Each rotor of the cargo drone has a one-piece carbon propeller, clamped to its motor by four M6 x 30 cap screws. The screw heads mustn't bear on the carbon. Design what goes between.

Everything is centred on the motor's axis. The hub is flat, 60 mm across and 18 mm thick, with a 20.1 mm bore. It has eight 6.2 mm holes on a 42 mm circle. The screws use every other one, have 10 mm heads, and enter threads in the motor directly behind the hub. They need at least 8 mm of thread.

The motor's peak torque is 36 N m and should pass by friction alone. On the upper rotors, the lift of 320 N also pulls the hub away from the motor. The piece spins at up to 2,500 rpm in rain, so it must run true. 640 a year.

Friction sets the clamping force. At a coefficient of 0.15 and 21 mm radius, 36 N m needs 11.4 kN. With the 320 N of lift that makes 11.7 kN, or 2.9 kN a screw. Four bare heads would press that into the carbon at about 60 MPa. A round plate spreads it over some 1,720 mm² at 7 MPa.

It is 54 mm across, which covers the heads' 52 mm circle and stays 3 mm inside the hub's edge. Thickness is 4 mm: a 30 mm screw less 4 and 18 leaves exactly the 8 mm of thread asked for.

The middle is open at 20 mm, and four 6.6 mm holes take the screws. The outward edges are chamfered.

A plain ring turned from 6061 bar is balanced in itself. The screws' clearance lets its 20 g sit at most 0.3 mm off centre, or 6 g mm. It is parted off, then drilled in a jig and anodised against the rain.

CAD program (build123d, mm):

```python
"""Propeller plate."""

import math
from build123d import *

SHAFT_D = 20
HUB_PCD = 42
HUB_PLATE_D = 54
HUB_PLATE_T = 4
CLEAR = {3: 3.4, 4: 4.5, 5: 5.5, 6: 6.6}
CUT, UP = Mode.SUBTRACT, (Align.CENTER, Align.CENTER, Align.MIN)
X, Y, Z = Vector(1, 0, 0), Vector(0, 1, 0), Vector(0, 0, 1)
SIDE_VIEW = Plane(origin=(0, 0, 0), x_dir=X, z_dir=-Y)


def outline(corners):
    """A polygon through (x, y) or (x, y, corner radius)."""
    points = [c[:2] for c in corners]
    if sum(a[0] * b[1] - a[1] * b[0] for a, b in zip(points, points[1:] + points[:1])) < 0:
        points.reverse()
    with BuildSketch() as sketch:
        Polygon(*points, align=None)
        for x, y, radius in (c for c in corners if len(c) > 2):
            fillet(sketch.vertices().sort_by_distance((x, y, 0))[0], radius)
    return sketch.sketch


def turned(points, mode=Mode.ADD):
    """Revolves (radius, z) about z."""
    revolve(SIDE_VIEW * outline(points), Axis.Z, mode=mode)


def rod(points, way, d, length, mode=Mode.ADD):
    with Locations(*[Plane(p, z_dir=way) for p in points]):
        Cylinder(d / 2, length, align=UP, mode=mode)


def bore(points, way, d, depth, lead_in=0):
    rod(points, way, d, depth, CUT)
    if lead_in:
        with Locations(*[Plane(p, z_dir=way) for p in points]):
            Cone(d / 2 + lead_in, d / 2, lead_in, align=UP, mode=CUT)


def circle_of(diameter, count, first=45):
    return [(diameter / 2 * math.cos(a), diameter / 2 * math.sin(a)) for a in (math.radians(first + 360 * k / count) for k in range(count))]


r = HUB_PLATE_D / 2
with BuildPart() as plate:
    turned([(SHAFT_D / 2, 0), (r, 0), (r, HUB_PLATE_T - 0.5), (r - 0.5, HUB_PLATE_T), (SHAFT_D / 2 + 1, HUB_PLATE_T), (SHAFT_D / 2, HUB_PLATE_T - 1)])
    bore([(*p, 0) for p in circle_of(HUB_PCD, 4)], Z, CLEAR[6], HUB_PLATE_T)

result = plate.part
```
